Four of these bars form most of the upper layer of a toy's scissor tongue, so 600,000 are needed a year. Each crosses a bar of the lower layer at its middle and is joined to others at its ends.

1. Pivots lie at the middle and 18 mm to each side.
2. Each pivot is a shoulder rivet set tight in the lower bar, but in one of the four the middle pivot is a plain 2.4 mm pin. The shoulder is 2.4 mm across and 1.7 mm long, the head 3.7 mm across and 0.5 mm high.
3. Folded, parallel neighbours in the same layer come within 5.9 mm, centre to centre.
4. Rivet heads may not stand proud, for the upper layer slides in close under other parts.
5. The drive pushes the tongue with up to 7 N, when it is blocked in mid-stroke. The bar must swing freely, without grease that a child would touch.

Freedom to swing without grease points to acetal on steel. At 600,000 a year the bar is moulded with its pivots finished, so nothing is drilled.

The bores are 2.5 mm, only 0.1 mm over the rivets' shoulders, because play adds up along the tongue. The bar is 2.2 mm thick and each head sits in a seat 0.55 mm deep. That leaves 1.65 mm under the head, against a shoulder of 1.7 mm, so the rivet can't clamp the bar.

The eyes are 5.5 mm across. Folded neighbours then pass with 0.4 mm between them. Between the eyes the bar narrows to 4 mm. Even with the whole 7 N square to one end, it bends with 7 x 18 = 126 N mm, about 21 MPa, a third of acetal's strength.

The outer edges are chamfered 0.4 mm, so the bar doesn't catch on the parts above it as the tongue comes home.

The model, in CadQuery:

```python
"""Tongue link. In the upper layer; it runs on the rivets' shoulders."""

import cadquery as cq

CLOSE_PLAY = 0.1
LINK = 36
LINK_THICK = 2.2
LINK_EYE = 5.5
LINK_WIDE = 4
LINK_EDGE = 0.4
RIVET = 2.4
RIVET_HEAD = 3.7
RIVET_SUNK = 0.55
LINK_BORE = RIVET + CLOSE_PLAY


def link(eyes):
    """A lattice link along x, its inner face on z = 0. eyes: place and bore. The outer face is sunk for the rivets and chamfered so that it doesn't catch on the parts it slides past."""
    first, last = eyes[0][0], eyes[-1][0]
    part = (
        cq.Workplane("XY")
        .center((first + last) / 2, 0)
        .rect(last - first, LINK_WIDE)
        .extrude(LINK_THICK)
    )
    part = part.union(
        cq.Workplane("XY")
        .pushPoints([(x, 0) for x, bore in eyes])
        .circle(LINK_EYE / 2)
        .extrude(LINK_THICK)
    )
    part = part.faces(">Z").edges().chamfer(LINK_EDGE)
    for x, bore in eyes:
        part = (
            part.faces(">Z")
            .workplane(origin=(x, 0, LINK_THICK))
            .cboreHole(bore, RIVET_HEAD + CLOSE_PLAY, RIVET_SUNK)
        )
    return part


result = link([(x, LINK_BORE) for x in (-LINK / 2, 0, LINK / 2)])
```
